- Carries the thrust of an electric cylinder round its motor, from the motor's mounting plate down to the leg's joint.
- Datum: the housing's upper end. A 250 mm square flange, 19 mm thick, is welded to it. The motor's mounting face lies 19 mm above it.
- The motor is 180 mm square, at most 230 mm across its corners, and reaches 306 mm below the datum. The housing slides over it.
- Its plugs stick out on one side, 224 and 281 mm below the datum; they are 50 and 30 mm thick and are fitted last.
- The lower end lands on a 215 mm square plate, whose screw heads stand 12 mm high inside. Leave at least 40 mm of air between them and the motor.
- Thrust: 22 kN, push or pull. The motor's heat must get out.
- 36 a year.

A square motor suits a square tube. At 200 mm outside with a 6 mm wall, the inside is 188 mm, which leaves 4 mm on each side as the housing slides over the motor. On the 215 mm plate it leaves a ledge of 7.5 mm for the weld.

The length is 367 mm: 306 for the motor, 12 for the screw heads and 49 for air.

One window, 110 × 300 mm, serves both plugs, the hand that fits them, and the heat. Its corners have a 20 mm radius to spread the stress. The other three walls stay whole.

At the window about 3860 mm² of steel remains, so 22 kN gives 5.7 MPa. The missing strip shifts the centre by some 17 mm and adds about 2 MPa of bending. Mild steel S235 is plenty, and it welds well.

The tube is sawn to length and the window milled. No folding or long seam is needed.

The model, in build123d:

```python
"""Motor housing. z = 0 is its lower end; the brief's datum, the upper end, lies at z = 367."""

from build123d import *

HOUSING, HOUSING_WALL, HOUSING_R, HOUSING_L = 200, 6, 16, 367
WINDOW, WINDOW_R, WINDOW_AT = (110, 300), 20, 185


def box_tube(size, wall, corner, length):
    with BuildPart() as part:
        with BuildSketch():
            RectangleRounded(size, size, corner)
            RectangleRounded(size - 2 * wall, size - 2 * wall, corner - wall, mode=Mode.SUBTRACT)
        extrude(amount=length)
    return part.part


with BuildPart() as housing:
    add(box_tube(HOUSING, HOUSING_WALL, HOUSING_R, HOUSING_L))
    with BuildSketch(Plane.YZ):  # the window lets the motor's plugs in and its heat out
        with Locations((0, WINDOW_AT)):
            RectangleRounded(*WINDOW, WINDOW_R)
    extrude(amount=HOUSING, mode=Mode.SUBTRACT)

result = housing.part
```
